Where the leads of a drone's motor rise from the arm into the controller, something must keep water out and hold the leads in place; 1,200 a year are needed. The passage is a 22 mm hole through the arm and the shelf above it, whose top face is the datum, and the controller's board lies 6 mm higher. From the hole's axis, two 7 mm supply leads stand 5.5 mm to either side, each ending in a hexagonal terminal 7.94 mm across flats that starts 1.5 mm above the datum and touches the board, while a 4 mm signal lead rises 7.5 mm toward the aircraft's centre and a 3 mm lamp lead 7.5 mm outward.

It has to seal round four leads and a hole at once, so it is a plug of EPDM, pressed in a mould that parts at its head. The plug is 23 mm across in a 22 mm hole, and that squeeze also closes the rubber onto the leads. It reaches 11 mm down through shelf and arm, with a tapered tip to start it. A 28 mm head, 1.5 mm thick, stops it on the shelf and is the seat of the terminals.

The lead holes match their leads at 7, 4 and 3 mm. Above the tip, at least 2 mm of rubber is left outside each, and 4 mm between the two supply leads. On the head, two joined collars of 12 mm have hexagonal pockets 3 mm deep, which keep the terminals apart and stop them from turning as their screws are started. The collars end 1.5 mm under the board, so the terminals touch it and the rubber doesn't.

The model, in build123d:

```python
"""Lead grommet. It seals the leads where they rise from the tube into the controller, and its collars key the supply terminals; x runs outward from the middle of the controller's case, with the hole's axis at x = 18; z = 0 is the arm's axis, 32 under the shelf's top face."""

import math
from build123d import *

LEAD_D = 7
SIGNAL_D = 4
MOUNT_TOP = 32
MOUNT_CABLE_X = -112
PLUG_D, PLUG_FROM, PLUG_HEAD_D, PLUG_HEAD, PLUG_COLLAR_D, LAMP_LEAD_D = 23, 21, 28, 1.5, 12, 3  # the plug, its head and collars, and the lamp's lead
CASE_X = -130
BOARD_H = 38
TERMINAL_POCKET_H = 36.5
SUPPLY_HEX = 7.938
SUPPLY_PADS = ((18, 5.5), (18, -5.5))
SIGNAL_LEAD_X = 10.5
LAMP_LEAD_X = 25.5


def corner(before, at, after, radius):
    """Start, middle and end of the arc that rounds a corner."""
    a, b = (before - at).normalized(), (after - at).normalized()
    half = math.acos(max(-1, min(1, a.dot(b)))) / 2
    reach = radius / math.tan(half)
    return at + a * reach, at + (a + b).normalized() * (radius / math.sin(half) - radius), at + b * reach


def rounded_path(points, radii, closed=False):
    edges, stops = [], []
    for k, (p, r) in enumerate(zip(points, radii)):
        stops.append(corner(points[k - 1], p, points[(k + 1) % len(points)], r) if r else (p, None, p))
    for k, (start, middle, end) in enumerate(stops):
        if middle is not None:
            edges.append(Edge.make_three_point_arc(start, middle, end))
        following = stops[(k + 1) % len(stops)][0]
        if (closed or k < len(stops) - 1) and (following - end).length > 1e-5:
            edges.append(Edge.make_line(end, following))
    return Wire(edges)


def outline(points, radius=0):
    """A face through points (x, y) or (x, y, corner radius)."""
    if sum(a[0] * b[1] - a[1] * b[0] for a, b in zip(points, [*points[1:], points[0]])) < 0:
        points = points[::-1]
    return Face(rounded_path([Vector(p[0], p[1]) for p in points], [p[2] if len(p) > 2 else radius for p in points], closed=True))


def turned(profile):
    """A body of revolution about z, from points (radius, z)."""
    with BuildPart() as body:
        with BuildSketch(Plane.XZ):
            add(outline(profile))
        revolve(axis=Axis.Z)
    return body.part


x = MOUNT_CABLE_X - CASE_X
with BuildPart() as grommet:
    with Locations((x, 0, 0)):
        add(turned([(0, PLUG_FROM), (PLUG_D / 2 - 1.2, PLUG_FROM), (PLUG_D / 2, PLUG_FROM + 2.5), (PLUG_D / 2, MOUNT_TOP), (PLUG_HEAD_D / 2, MOUNT_TOP), (PLUG_HEAD_D / 2, MOUNT_TOP + PLUG_HEAD), (0, MOUNT_TOP + PLUG_HEAD)]))
    with BuildSketch(Plane.XY.offset(MOUNT_TOP + PLUG_HEAD)):
        with Locations(*SUPPLY_PADS):
            Circle(PLUG_COLLAR_D / 2)
            RegularPolygon(SUPPLY_HEX / 2, 6, major_radius=False, mode=Mode.SUBTRACT)
    extrude(amount=TERMINAL_POCKET_H - MOUNT_TOP - PLUG_HEAD)
    with BuildSketch():
        for places, d in ((SUPPLY_PADS, LEAD_D), ([(SIGNAL_LEAD_X, 0)], SIGNAL_D), ([(LAMP_LEAD_X, 0)], LAMP_LEAD_D)):
            with Locations(*places):
                Circle(d / 2)
    extrude(amount=BOARD_H, mode=Mode.SUBTRACT)

result = grommet.part
```
